We need the lower half of a quadcopter body, 100 a year for dry outdoor use, which with an upper half clamps four 18 mm arm tubes and carries the electronics. From the centre of the tubes' plane (x aft, z up, mm), the tube axes cross the centre line at x = ±51.5, 55° from it, and the tubes begin 43 along; M3 points along each arm are 48 and 77 (±12 across, upper half), 76 (tube's anti-twist screw) and 62.5 (±12, leg). The power board's underside is at z = -9, on M3 at (-53, ±31) and a 30.5 square about x = 33, with radios on M2 at (8 and 34, ±35); the battery mount meets z = -14.5 on M3 at (-52 and 54, ±44.2), the camera housing x = -91 on M3 at y = ±11.5, z = -4.5, while each arm lifts 22 N at 308 and each leg pushes up to 105 N. The battery's plug, 30 x 10 at its flange, passes the floor on its leads between x = -50 and -34, and the payload's lead with its 5 x 2.8 plug at (-35, 43); the camera housing's hollow spigot, 11.4 square about y = 0, z = -1, enters the front wall with the nose cables, and a 12 mm pilot, 1.5 high, centres each leg.

The shell has to grip the tubes hard and still hold boards at many points. At 100 a year a mould doesn't pay, so it is sintered PA12, with 3 mm walls, 1.5 mm behind the recesses in the flanks, and a 2 mm floor.

From 41 mm along each arm the shell is a solid lobe round the tube. It stops 0.3 mm below the tubes' plane, so the screws squeeze the tubes before the halves meet. Thrust puts 22 x (308 - 48) / 29 = 197 N on an arm's outer pair of screws; at 200 N of preload each they hold twice that. Their locknuts push into hexagons 5.6 mm across flats, which keep the 5.5 mm nuts from turning.

Bosses rise from the floor to the board's height, and brass inserts take the screws that come out for service. Two lips stand 2.5 mm above the plane and locate the upper half with 0.3 mm of play. Slots and ports in the floor pass air and leads.

CAD program (CadQuery, mm):

```python
"""Lower body."""

import math
import cadquery as cq

ARM_ANGLE = 55
ARM_ROOT = 51.5
CORNERS = [(-1, 1), (-1, -1), (1, -1), (1, 1)]  # front right, front left, rear left, rear right
SIDES = (1, -1)
PLAY = 0.3
M3_CLEAR = 3.4
INSERT_D = 4
BOSS_D = 8.4
NUT_AF, NUT_H = 5.5, 4
NUT_POCKET = NUT_AF + 0.1  # a push fit, so that the printed pocket holds a locknut against its running torque
BODY_X, BODY_Y, BODY_Z = 91, 48, 14.5  # half sizes
BODY_EDGE, WAIST_R, END_R = 1, 26, 16
WALL = 3
FLOOR_Z = -12.5
SEAM = 0.3  # each shell stops this short of the middle, so that the screws squeeze the tubes
LOBE_START, LOBE_END, LOBE_HALF, LOBE_R = 41, 84, 17.5, 10
CLAMP_SCREWS = [(u, t) for u in (48, 77) for t in (-12, 12)]  # along and across the arm
FLANK_RECESSES, FLANK_Z, FLANK_DEPTH = [(-43, -4), (6, 27)], (-12.5, -3), 1.5
LIP_X, LIP_T, LIP_H = 44, 1.4, 2.5
NOSE_PORT, NOSE_SCREW = (6, -7, 5), (11.5, -4.5)  # half width, bottom, top; y, z
LEAD_PORT = (-50, -34, 16)  # x from, x to, half width; the pack plug passes it on its leads
LOUVRE_X, LOUVRE_COUNT, LOUVRE_PITCH, LOUVRE_SIZE = 73, 5, 4.5, (2.4, 28)  # air passes between these floor slots and the roof's vents
TUBE_D = 18
TWIST_HOLES = (76, 274)
LEG_U = 62.5
LEG_SCREW_T = 12
LEG_PILOT = 12
LEG_INSERT_L = 6
BOARD_Z = -9
STACK_X = 33
STACK_PITCH = 30.5
STACK_SEAT = -11.7
STACK_HOLES = [(STACK_X + a * STACK_PITCH / 2, b * STACK_PITCH / 2) for a, b in CORNERS]
BOARD_HOLES = [(-53, 31), (-53, -31)]
RADIO_X = 21
RADIO_Y = 35
RADIO_SCREW = 13
RADIO_SCREWS = [(RADIO_X + a * RADIO_SCREW, b * RADIO_Y) for a, b in CORNERS]
TRAY_SCREWS = [(x, side * 44.2) for x in (-52, 54) for side in SIDES]
HOOP_X = 35
PAYLOAD_DUCT = (-HOOP_X, 43)
DUCT_SIZE = (6, 3.4, 0.5)  # passes the lead's four-way JST SH plug, 5 x 2.8, on its way up to the flight controller


def arm_frame(sx, sy):
    """x along the arm from where its axis meets the centre line."""
    a = math.radians(ARM_ANGLE)
    return cq.Plane(origin=(sx * ARM_ROOT, 0, 0), xDir=(sx * math.cos(a), sy * math.sin(a), 0), normal=(0, 0, 1))


def on_arm(u, t, sx=1, sy=1):
    """The point u along an arm and t across it."""
    p = arm_frame(sx, sy).toWorldCoords((u, t, 0))
    return p.x, p.y


def flipped(points, sx=1, sy=1):
    return [(sx * p[0], sy * p[1], *p[2:]) for p in points]


def both_sides(half):
    return half + flipped(half, sy=-1)[::-1]


def four_quarters(quarter):
    return both_sides(quarter + flipped(quarter, sx=-1)[::-1])


def prism(points, start, end, plane="XY"):
    """Extrudes an outline's points between two offsets of a plane."""
    return cq.Workplane(plane).workplane(offset=start).polyline(points).close().extrude(end - start)


def block(xs, ys, zs):
    size = (xs[1] - xs[0], ys[1] - ys[0], zs[1] - zs[0])
    return cq.Workplane("XY", origin=(xs[0], ys[0], zs[0])).box(*size, centered=False)


def posts(points, d, start, end, plane="XY"):
    """Cylinders at the points of a plane, between two offsets of it."""
    return cq.Workplane(plane).workplane(offset=start).pushPoints(points).circle(d / 2).extrude(end - start)


def floor_port(x, y, width, height, radius):
    """A rounded opening through the floor."""
    return (
        cq.Workplane("XY", origin=(x, y, -BODY_Z))
        .rect(width, height)
        .extrude(FLOOR_Z + BODY_Z)
        .edges("|Z")
        .fillet(radius)
    )


CENTRE = [(0, 0)]
ALONG_X = "YZ"  # points are (y, z), offsets are x


def body_outline():
    """The body's corners as (x, y, corner radius)."""
    c, s = math.cos(math.radians(ARM_ANGLE)), math.sin(math.radians(ARM_ANGLE))
    at_end = on_arm((BODY_X - ARM_ROOT - LOBE_HALF * s) / c, -LOBE_HALF)
    at_waist = on_arm((BODY_Y - LOBE_HALF * c) / s, LOBE_HALF)
    return four_quarters([(*at_end, END_R), (*on_arm(LOBE_END, -LOBE_HALF), LOBE_R), (*on_arm(LOBE_END, LOBE_HALF), LOBE_R), (*at_waist, WAIST_R)])


def bay_outline():
    """The electronics bay, between the walls and the four solid lobes."""
    c, s = math.cos(math.radians(ARM_ANGLE)), math.sin(math.radians(ARM_ANGLE))
    x, y = BODY_X - WALL, BODY_Y - WALL
    return four_quarters([(x, (LOBE_START - (x - ARM_ROOT) * c) / s), (ARM_ROOT + (LOBE_START - y * s) / c, y)])


inside = BODY_Y - WALL
corners = body_outline()
shell = prism([p[:2] for p in corners], -BODY_Z, -SEAM)
for radius in (END_R, LOBE_R, WAIST_R):
    places = [p[:2] for p in corners if p[2] == radius]
    shell = (
        shell.edges("|Z")
        .filter(lambda e: any(math.dist(e.Center().toTuple()[:2], p) < 0.01 for p in places))
        .fillet(radius)
    )
shell = shell.faces("<Z").edges().chamfer(BODY_EDGE)
shell = shell.cut(prism(bay_outline(), FLOOR_Z, 0))

# lips that locate the upper body, and the flank recesses with their sloping sills
for side in SIDES:
    lip = [(inside, -4), (inside, -SEAM), (inside - PLAY, -SEAM), (inside - PLAY, LIP_H - 0.6), (inside - PLAY - 0.5, LIP_H), (inside - PLAY - LIP_T, LIP_H), (inside - PLAY - LIP_T, -2)]
    shell = shell.union(prism(flipped(lip, sx=side), -LIP_X, LIP_X, ALONG_X))
    sill = [(BODY_Y, FLANK_Z[0]), (BODY_Y, FLANK_Z[1]), (BODY_Y - FLANK_DEPTH, FLANK_Z[1] - FLANK_DEPTH), (BODY_Y - FLANK_DEPTH, FLANK_Z[0] + FLANK_DEPTH)]
    for x0, x1 in FLANK_RECESSES:
        shell = shell.cut(prism(flipped(sill, sx=side), x0, x1, ALONG_X))

# floor ribs, and bosses for the boards and the pack mount
for x in (-24, 0):
    shell = shell.union(block((x - 1, x + 1), (-inside, inside), (FLOOR_Z, FLOOR_Z + 2)))
shell = (
    shell.union(posts(STACK_HOLES + BOARD_HOLES, BOSS_D, FLOOR_Z, BOARD_Z))
    .cut(posts(BOARD_HOLES, INSERT_D, BOARD_Z - 4.5, BOARD_Z))
    .cut(posts(STACK_HOLES, M3_CLEAR, STACK_SEAT, BOARD_Z))
    .cut(posts(STACK_HOLES, 6.2, -BODY_Z, STACK_SEAT))
    .union(posts(RADIO_SCREWS, 6, FLOOR_Z, BOARD_Z))
    .cut(posts(RADIO_SCREWS, 3, BOARD_Z - 4.3, BOARD_Z))
    .union(posts([(x, math.copysign(abs(y) - 0.6, y)) for x, y in TRAY_SCREWS], BOSS_D, FLOOR_Z, -BODY_Z + 7.5))
    .cut(posts(TRAY_SCREWS, INSERT_D, -BODY_Z, -BODY_Z + 6))
)

# air slots, and ports for the pack's leads, the payload's lead and the nose cables
for end in SIDES:
    louvres = (
        cq.Workplane("XY", origin=(end * LOUVRE_X, 0, -BODY_Z))
        .rarray(LOUVRE_PITCH, 1, LOUVRE_COUNT, 1)
        .rect(*LOUVRE_SIZE)
        .extrude(2 * (BODY_Z + FLOOR_Z))
    )
    shell = shell.cut(louvres)
shell = (
    shell.cut(floor_port(*PAYLOAD_DUCT, *DUCT_SIZE))
    .cut(floor_port(sum(LEAD_PORT[:2]) / 2, 0, LEAD_PORT[1] - LEAD_PORT[0], 2 * LEAD_PORT[2], 3))
    .cut(block((-BODY_X, -BODY_X + WALL), (-NOSE_PORT[0], NOSE_PORT[0]), NOSE_PORT[1:]))
    .cut(posts([(side * NOSE_SCREW[0], NOSE_SCREW[1]) for side in SIDES], M3_CLEAR, -BODY_X, -BODY_X + WALL, ALONG_X))
)

# each lobe's tube seat and its four screw holes; under it, nut pockets, the anti-twist screw and the leg's seat
for corner in CORNERS:
    lobe = arm_frame(*corner)
    along_arm = cq.Plane(origin=lobe.origin, xDir=lobe.yDir, normal=lobe.xDir)
    nuts = (
        cq.Workplane(lobe)
        .workplane(offset=-BODY_Z)
        .pushPoints(CLAMP_SCREWS)
        .polygon(6, 2 * NUT_POCKET / math.sqrt(3))
        .extrude(NUT_H)
    )
    shell = (
        shell.cut(posts(CENTRE, TUBE_D, LOBE_START - 1, LOBE_END + 1, along_arm))
        .cut(posts(CLAMP_SCREWS, M3_CLEAR, -BODY_Z, BODY_Z, lobe))
        .cut(nuts)
        .cut(posts([(TWIST_HOLES[0], 0)], INSERT_D, -BODY_Z, 0, lobe))
        .cut(posts([(LEG_U, side * LEG_SCREW_T) for side in SIDES], INSERT_D, -BODY_Z, -BODY_Z + LEG_INSERT_L + 1.5, lobe))
        .cut(posts([(LEG_U, 0)], LEG_PILOT + 2 * PLAY, -BODY_Z, -BODY_Z + 1.8, lobe))
    )

result = shell
```
